One part must serve as all four arms of a quadcopter: 200 a year. Radius is from the craft's centre, height from its underside, in mm. The motor sits at radius 169.3 on a face at height 23. It has a 26 mm foot, four M3 screws from below at 16 and 19 spacing, and a circlip that needs 7 clear. It lifts 6 N and runs hot. The frame's socket is 13.4 wide, from height 13 to 23, bevelled 1.5 along its upper corners and 1.8 along its lower ones, with its mouth at radius 65 and a right-angled point at 36.3. An M3 screw comes down at radius 42. A 2.5 mm screw comes across at radius 60.5, height 19.9, from the left on two arms and from the right on the others. A 36 x 15 x 5 speed controller is taped underneath, centred at radius 120.5. Its wires, two of 2.3 and one of 1.2, run into the body, turn aside under the arm's inner end at about radius 42, and must stay soldered when the arm comes off.

Motor heat rules out PLA, so the arm is ABS. It is printed solid on its flat back: the motor's face lies on the bed and the beads run from root to tip, along the bending stress.

The lift makes 6 N x 104 mm = 0.63 N m at the socket's mouth, about 7 MPa there and 10 at the tie's slot. The arm is 16 mm wide, 9.6 mm deep at the root and 7 mm further out, where the belly is flat for the controller's tape. The tenon is 13 mm wide and ends in a blunted point that follows the socket.

The wire channel is open below, so the arm lifts off its wires once the tie is cut, the controller peeled off and the motor unscrewed. At radius 97.5 a tie passes through a slot and round a 7 mm saddle, and takes the wires' pull off the tape. The cross screw's pilot hole goes right through, which lets one part fit all four corners. The motor pad is 5 mm thick, with a 7 mm relief.

CAD program (CadQuery, mm):

```python
"""Arm."""

import cadquery as cq

DIAGONAL = 338.68
REACH = DIAGONAL / 2
M3_CLEAR = 3.4
M3_INSERT_D = 4
M25_PILOT = 2
LEAD_IN = 0.4
ARM_W, ARM_TOP, ARM_UNDER, ROOT_UNDER = 16, 23, 16, 13.4
ARM_BACK_W = 10  # the flat between its rounded edges
TENON_W, TENON_EDGE, TENON_TIP_R = 13, 1.8, 36.8
MOUTH_R, ROOT_END_R, BLADE_R = 65, 88, 102  # socket's mouth; the round root runs out into the flat blade
PAD_D, PAD_T = 26, 5
PAD_RELIEF_D = 7  # for the motor's circlip
TIE_R, TIE_SLOT_L = 97.5, 3.6  # the arched way of a cable tie, whose crown opens a slot in the back
TUNNEL_W, TUNNEL_ROOF, CHANNEL_ROOF = 7.4, 21.6, 17
PIT_R, PIT_PITCH, PIT_COUNT, PIT_Y, PIT_D, PIT_DEPTH = 109, 6.5, 6, 2.8, 1.2, 1  # two rows of small pits in the back
TIE_T = 1
SADDLE_W = 7
SADDLE_UNDER = 15.2
SADDLE_TOP = 21.2
SADDLE_EDGE = 2.5
CROSS_SCREW_R, CROSS_SCREW_Z = 60.5, 19.9
ROOT_SCREW_R = 42
MOTOR_HOLES = [(8, 0), (-8, 0), (0, 9.5), (0, -9.5)]  # standard 16 x 19 M3 cross


def led_in(d):
    """The first sizes of a hole of that diameter with a lead-in chamfer."""
    return d, d + 2 * LEAD_IN, 82


def arm_section(r, under, edge):
    """Across the arm: a flat back with rounded edges that leave the print bed at about 21 degrees, and a belly with edges of that radius."""
    half, back, drop = ARM_W / 2, ARM_BACK_W / 2, 4.4
    back_edge = ((half - back) ** 2 + drop**2) / (2 * (half - back))  # upright where it meets the side
    return (
        cq.Workplane("YZ", origin=(r, 0, 0))
        .moveTo(-back, ARM_TOP)
        .lineTo(back, ARM_TOP)
        .radiusArc((half, ARM_TOP - drop), back_edge)
        .lineTo(half, under + edge)
        .radiusArc((half - edge, under), edge)
        .lineTo(edge - half, under)
        .radiusArc((-half, under + edge), edge)
        .lineTo(-half, ARM_TOP - drop)
        .radiusArc((-back, ARM_TOP), back_edge)
        .close()
        .val()
    )


def arch(r, length, width, under, top, edge):
    """A block along the arm from r outwards, with its upper edges rounded."""
    return (
        cq.Workplane("XY", origin=(r, 0, under))
        .box(length, width, top - under, centered=(False, True, False))
        .edges("|X and >Z")
        .fillet(edge)
    )


neck = REACH - PAD_D / 2 - 1
root, blade = (ROOT_UNDER, 4), (ARM_UNDER, 1.6)
beam = cq.Solid.makeLoft(
    [
        arm_section(MOUTH_R, *root),
        arm_section(ROOT_END_R, *root),
        arm_section(BLADE_R, *blade),
        arm_section(neck - 6, *blade),
        arm_section(neck + 2, ARM_TOP - PAD_T, 0.4),
        arm_section(neck + 6, ARM_TOP - PAD_T, 0.4),
    ],
    True,
)
pad = cq.Workplane("XY", origin=(REACH, 0, ARM_TOP)).circle(PAD_D / 2).extrude(-PAD_T)

# The tenon ends in a point, which leads it into the socket and clears the socket's right-angled end
point = (
    cq.Workplane("XY", origin=(TENON_TIP_R, 0, 0))
    .transformed(rotate=(0, 0, -45))
    .rect(MOUTH_R - TENON_TIP_R, MOUTH_R - TENON_TIP_R, centered=False)
    .extrude(ARM_TOP)
)
tenon = (
    cq.Workplane("XY", origin=(TENON_TIP_R + 2, 0, ROOT_UNDER))
    .box(MOUTH_R - TENON_TIP_R - 2, TENON_W, ARM_TOP - ROOT_UNDER, centered=(False, True, False))
    .edges("|X")
    .chamfer(TENON_EDGE)
    .intersect(point)
)
arm = cq.Workplane(obj=beam).union(pad).union(tenon)

# Wire way: arched along the root and lower under the cross screw; open below, so that the arm comes off with the wires still soldered
tunnel = arch(MOUTH_R + 2, ROOT_END_R - MOUTH_R, TUNNEL_W, 0, TUNNEL_ROOF, 3)
channel = cq.Workplane("XY").box(BLADE_R, TUNNEL_W, CHANNEL_ROOF, centered=(False, True, False))
root_relief = cq.Workplane("XY", origin=(8, 0, 0)).box(ROOT_SCREW_R, ARM_W, CHANNEL_ROOF, centered=(False, True, False))
arm = arm.cut(tunnel).cut(channel.union(root_relief))

# A tie binds the speed controller's leads to a saddle, and so keeps them in the channel and their pull off its tape
way = arch(TIE_R - TIE_SLOT_L / 2, TIE_SLOT_L, SADDLE_W + 3 * TIE_T, 0, SADDLE_TOP + 3 * TIE_T, SADDLE_EDGE + 1.5 * TIE_T)
saddle = arch(TIE_R - TIE_SLOT_L / 2, TIE_SLOT_L, SADDLE_W, SADDLE_UNDER, SADDLE_TOP, SADDLE_EDGE)
arm = arm.cut(way).union(saddle)

# The pits are blind, so that the speed controller's tape sticks all over to one flat face
arm = (
    arm.copyWorkplane(cq.Workplane("XY", origin=(0, 0, ARM_TOP)))
    .pushPoints([(PIT_R + k * PIT_PITCH, y) for k in range(PIT_COUNT) for y in (PIT_Y, -PIT_Y)])
    .hole(PIT_D, PIT_DEPTH)
    .pushPoints([(REACH, 0)])
    .hole(PAD_RELIEF_D)
    .pushPoints([(REACH + x, y) for x, y in MOTOR_HOLES])
    .hole(M3_CLEAR)
    .pushPoints([(ROOT_SCREW_R, 0)])
    .cskHole(*led_in(M3_INSERT_D), depth=ARM_TOP - CHANNEL_ROOF)
)
for s in (1, -1):  # takes the cross screw from either side
    side = cq.Plane(origin=(CROSS_SCREW_R, s * TENON_W / 2, CROSS_SCREW_Z), xDir=(1, 0, 0), normal=(0, s, 0))
    arm = arm.copyWorkplane(cq.Workplane(side)).cskHole(*led_in(M25_PILOT), depth=TENON_W / 2)

result = arm
```
